A bench robot's work table runs fore and aft on a saddle that reaches round both edges of a fixed cover. The cover keeps adhesive and lost screws off the guides.

Datum: middle of the unit on the deck; x across, y along the travel, z up.
- Two support bars, x ±67.5, y from 264 to 274 at either end, tops at z 24.5, with M3 threads at (±63, ±269).
- Saddle: top at z 23 out to x ±68.5, then a trough with its floor at z 14, then posts from x ±74 outward.
- Table's underside: z 27.5 within x ±48, z 29 beyond.
- No contact with moving parts; no support between the bars.
- With the table away, a hand may lean on the middle with 200 N and leave no lasting bend.
- Splashes of flux and solvent.
- 800 a year.

Only 4.5 mm lies between saddle and table, so the cover has to be thin and still carry a hand over a 528 mm span. Sheet of 1.5 mm leaves 1.5 mm of air above and below.

Side flanges 10 mm deep hang into the saddle's trough, 2 mm above its floor, and give the sheet its stiffness. The channel's section modulus is about 88 mm³, so 200 N in the middle gives 200 × 528/4/88 = 300 MPa. Ordinary deep-drawing steel would stay bent; S355 springs back.

At 143 mm wide, the flanges clear the saddle by 1.5 mm inside and 2.5 mm outside. The end flanges are 25 mm deep and stop 1 mm above the deck. The blank is laser-cut with open corners, bent four times and powder coated. Four 3.4 mm holes take the M3 screws.

CAD program (build123d, mm):

```python
"""X cover. Its top is z = 0."""

from build123d import *

CLEARANCE = {3: 3.4, 4: 4.5, 5: 5.5, 8: 9}
COVER_W = 143
COVER_L = 556
COVER_SIDE = 10
COVER_END = 25
COVER_T = 1.5
COVER_R = 2.3
SUPPORT_Y = 269
COVER_SCREW = 63
BELOW = (Align.CENTER, Align.CENTER, Align.MAX)


def hole(d, depth):
    Cylinder(d / 2, depth, align=BELOW, mode=Mode.SUBTRACT)


def block(x, y, z, mode=Mode.ADD):
    """A box between the given limits."""
    with Locations((min(x), min(y), min(z))):
        Box(abs(x[1] - x[0]), abs(y[1] - y[0]), abs(z[1] - z[0]), align=Align.MIN, mode=mode)


def across(width):
    return -width / 2, width / 2


def outline(corners, plane=Plane.XY):
    """A sketch through corners (u, v) or (u, v, radius)."""
    area = sum(a[0] * b[1] - b[0] * a[1] for a, b in zip(corners, corners[1:] + corners[:1]))
    with BuildSketch(plane) as sketch:
        Polygon(*[c[:2] for c in (corners if area > 0 else corners[::-1])], align=None)
        for u, v, radius in (c for c in corners if len(c) == 3):
            fillet(sketch.vertices().sort_by_distance((u, v, 0))[0], radius)
    return sketch.sketch


def beside(path, t):
    """The line that runs t to the left of a path."""
    ways = [(Vector(*b[:2]) - Vector(*a[:2])).normalized() for a, b in zip(path, path[1:])]
    lefts = [Vector(-w.Y, w.X) for w in ways]
    mitres = [lefts[0], *((a + b) / (1 + a.dot(b)) for a, b in zip(lefts, lefts[1:])), lefts[-1]]
    return [(p[0] + t * m.X, p[1] + t * m.Y) for p, m in zip(path, mitres)]


def folded(path, t, radii, plane):
    """The section of a sheet whose outer face follows a path of left turns, with these inside radii."""
    inner = beside(path, t)
    outside = [path[0], *((*p, r + t) for p, r in zip(path[1:], radii)), path[-1]]
    inside = [inner[0], *((*p, r) for p, r in zip(inner[1:], radii)), inner[-1]]
    return outline(outside + inside[::-1], plane)


w, length, corner = COVER_W / 2, COVER_L / 2, COVER_T + COVER_R
with BuildPart() as part:
    extrude(folded([(w, -COVER_SIDE), (w, 0), (-w, 0), (-w, -COVER_SIDE)], COVER_T, [COVER_R] * 2, Plane.XZ), length - corner, both=True)
    extrude(folded([(length, -COVER_END), (length, 0), (-length, 0), (-length, -COVER_END)], COVER_T, [COVER_R] * 2, Plane.YZ), w - corner, both=True)
    for end in (-1, 1):
        block(across(COVER_W), (end * length, end * (length - COVER_T)), (-COVER_END, -corner))
    with GridLocations(2 * COVER_SCREW, 2 * SUPPORT_Y, 2, 2):
        hole(CLEARANCE[3], COVER_T)

result = part.part
```
